A dress clip's jaw turns through 88° on a 2 mm pin, and this part holds that pin to a cast ornament and gives the jaw's spring tongue a cam to ride on. Take the pin's axis as datum. The ornament's flat pad lies 3.9 mm in front of it, with two 2.2 mm studs 6.8 mm apart and 0.2 mm beyond the axis, to be headed by a 3 mm spinning tool. The jaw's eyes run outside the part, their inner faces 7.8 mm either side of centre. The tongue, 9 mm wide at its end, reaches 4 mm beyond the pin; its face must be held 3.5 mm from the axis when shut, over 5 mm near 60°, and about 4.8 mm open. It pushes with up to 30 N, and a forced jaw pulls the pin away from the pad with 126 N. Yearly need: 20,000.

Ears, base and cam can all be folded from one strip, so I use half-hard brass, 0.8 mm thick, from a progressive die, plated to match the ornament. Bends have a 0.65 mm inside radius.

The ears' outer faces are 15.2 mm apart, which leaves 0.2 mm beside each eye. Their 2.1 mm holes let the pin turn.

The cam is a shoe 10 mm wide, folded down and then curled back by 100°. The tongue rides on the outside of that curl, of 1.45 mm radius, centred 3.3 mm beyond the pin and 2.08 mm behind it. This gives 3.5 mm shut, 5.35 mm at 58° and 4.8 mm open. The curl ends 1.96 mm from the studs' centres, so the 3 mm tool passes.

At 126 N the base bends beside the stud heads: 63 x 2.3/(6.1 x 0.8²/6) = 223 MPa, which half-hard brass bears.

The part in FreeCAD (millimetres):

```python
"""Bracket. The origin lies on the ornament's pad, 3.9 mm in front of the pin's axis; z runs back from the pad, and y beyond the pin.

PAD_Z, STUD_Y, PIVOT_Y, PIVOT and TONGUE_TOP are in the ornament's own axes, whose z runs forward.
"""

import math

import FreeCAD as App
import Part
from FreeCAD import Vector

PAD_Z = 8.2
STUD_X = 3.4
STUD_Y = 23
STUD_HOLE = 2.3
BRACKET_T, BRACKET_R = 0.8, 0.65  # half-hard strip and bend radius
PIVOT_Y, PIVOT_DROP = 22.8, 3.9
EAR_X, EAR_R, EAR_HOLE = 7.6, 2.1, 2.1
SHOE_W, SHOE_Y, NOSE_ANGLE, NOSE_L = 10, 3.3, 100, 0.9  # the cam: the tongue rides on the outside of the nose's bend, which is waxed
BASE_Y = -2.8  # the base's edge on the side of the jaw's teeth
PLATE_T, PLATE_R, SLOPE = 0.75, 1.2, 5  # the jaw's strip, its bend radius, and its rise in degrees toward the teeth
ARM_L, ARM_ANGLE = 17.3, 22.7
EYE_D = 2.25

X_AXIS, Y_AXIS = Vector(1, 0, 0), Vector(0, 1, 0)


def flipped(points):
    return [(-x, y) for x, y in points]


def fold(angle, radius, thickness):
    """From the start of a bend to its end."""
    centre = Vector(0, 0, radius + thickness)
    return App.Placement(Vector(0, 0, 0), App.Rotation(X_AXIS, angle), centre)


def both_sides(half):
    return half + flipped(half[::-1])


def on_bend(z, radius, angle):
    """A point (y, z) on a bend of the shoe, whose centre is at height z."""
    turn = math.radians(angle)
    return Vector(0, SHOE_Y + radius * math.cos(turn), z + radius * math.sin(turn))


def edges_along(shape, axis, z):
    """The straight edges parallel to an axis at height z."""
    return [
        e for e in shape.Edges
        if abs(e.tangentAt(e.FirstParameter).dot(axis)) > 0.999 and abs(e.CenterOfMass.z - z) < 1e-4
    ]


PIVOT = Vector(0, PIVOT_Y, PAD_Z - PIVOT_DROP)
EYE_R = EYE_D / 2
EYE = fold(ARM_ANGLE, PLATE_R, PLATE_T).multVec(Vector(0, ARM_L, -EYE_R))
PLATE_PLACE = App.Placement(PIVOT - EYE, App.Rotation(X_AXIS, -SLOPE), EYE)
TONGUE_TOP = PLATE_PLACE.multVec(fold(SLOPE, PLATE_R, PLATE_T).multVec(Vector(0, 0, PLATE_T))).z
CORNER = BRACKET_R + BRACKET_T
BASE_X, SHOE_L = EAR_X - CORNER, PAD_Z - TONGUE_TOP - 2 * CORNER
BASE = both_sides([(SHOE_W / 2, SHOE_Y), (BASE_X, EAR_R), (BASE_X, -EAR_R), (SHOE_W / 2, BASE_Y)])

outline = Part.makePolygon([Vector(x, y, 0) for x, y in BASE + BASE[:1]])
base = Part.Face(outline).extrude(Vector(0, 0, BRACKET_T))

# Both ears, as a channel with rounded tops
ear_height = PIVOT_DROP + EAR_R
channel = Part.makeBox(
    2 * (EAR_X - BRACKET_T), 2 * EAR_R, ear_height, Vector(BRACKET_T - EAR_X, -EAR_R, BRACKET_T)
)
channel = channel.makeFillet(BRACKET_R, edges_along(channel, Y_AXIS, BRACKET_T))
pivot_hole = Part.makeCylinder(
    EAR_HOLE / 2, 2 * (EAR_X + 1), Vector(-EAR_X - 1, 0, PIVOT_DROP), X_AXIS
)
ears = Part.makeBox(2 * EAR_X, 2 * EAR_R, ear_height, Vector(-EAR_X, -EAR_R, 0))
ears = ears.makeFillet(CORNER, edges_along(ears, Y_AXIS, 0))
ears = ears.cut(channel)
ears = ears.makeFillet(EAR_R - 0.1, edges_along(ears, X_AXIS, ear_height))
ears = ears.cut(pivot_hole)

# Shoe and nose, drawn from the side
nose_z = CORNER + SHOE_L
nose_turn = math.radians(NOSE_ANGLE)
nose = Vector(0, -NOSE_L * math.sin(nose_turn), NOSE_L * math.cos(nose_turn))
outer_start, outer_end = on_bend(CORNER, CORNER, -90), on_bend(nose_z, CORNER, NOSE_ANGLE)
inner_start, inner_end = on_bend(CORNER, BRACKET_R, -90), on_bend(nose_z, BRACKET_R, NOSE_ANGLE)
side = [
    Part.Arc(outer_start, on_bend(CORNER, CORNER, -45), on_bend(CORNER, CORNER, 0)),
    Part.LineSegment(on_bend(CORNER, CORNER, 0), on_bend(nose_z, CORNER, 0)),
    Part.Arc(on_bend(nose_z, CORNER, 0), on_bend(nose_z, CORNER, NOSE_ANGLE / 2), outer_end),
    Part.LineSegment(outer_end, outer_end + nose),
    Part.LineSegment(outer_end + nose, inner_end + nose),
    Part.LineSegment(inner_end + nose, inner_end),
    Part.Arc(inner_end, on_bend(nose_z, BRACKET_R, NOSE_ANGLE / 2), on_bend(nose_z, BRACKET_R, 0)),
    Part.LineSegment(on_bend(nose_z, BRACKET_R, 0), on_bend(CORNER, BRACKET_R, 0)),
    Part.Arc(on_bend(CORNER, BRACKET_R, 0), on_bend(CORNER, BRACKET_R, -45), inner_start),
    Part.LineSegment(inner_start, outer_start),
]
shoe = Part.Face(Part.Wire([s.toShape() for s in side])).extrude(Vector(SHOE_W, 0, 0))
shoe = shoe.translated(Vector(-SHOE_W / 2, 0, 0))

stud_holes = [
    Part.makeCylinder(STUD_HOLE / 2, BRACKET_T, Vector(x, STUD_Y - PIVOT_Y, 0))
    for x in (-STUD_X, STUD_X)
]

result = base.multiFuse([ears, shoe]).cut(stud_holes).removeSplitter()
Part.show(result)
```
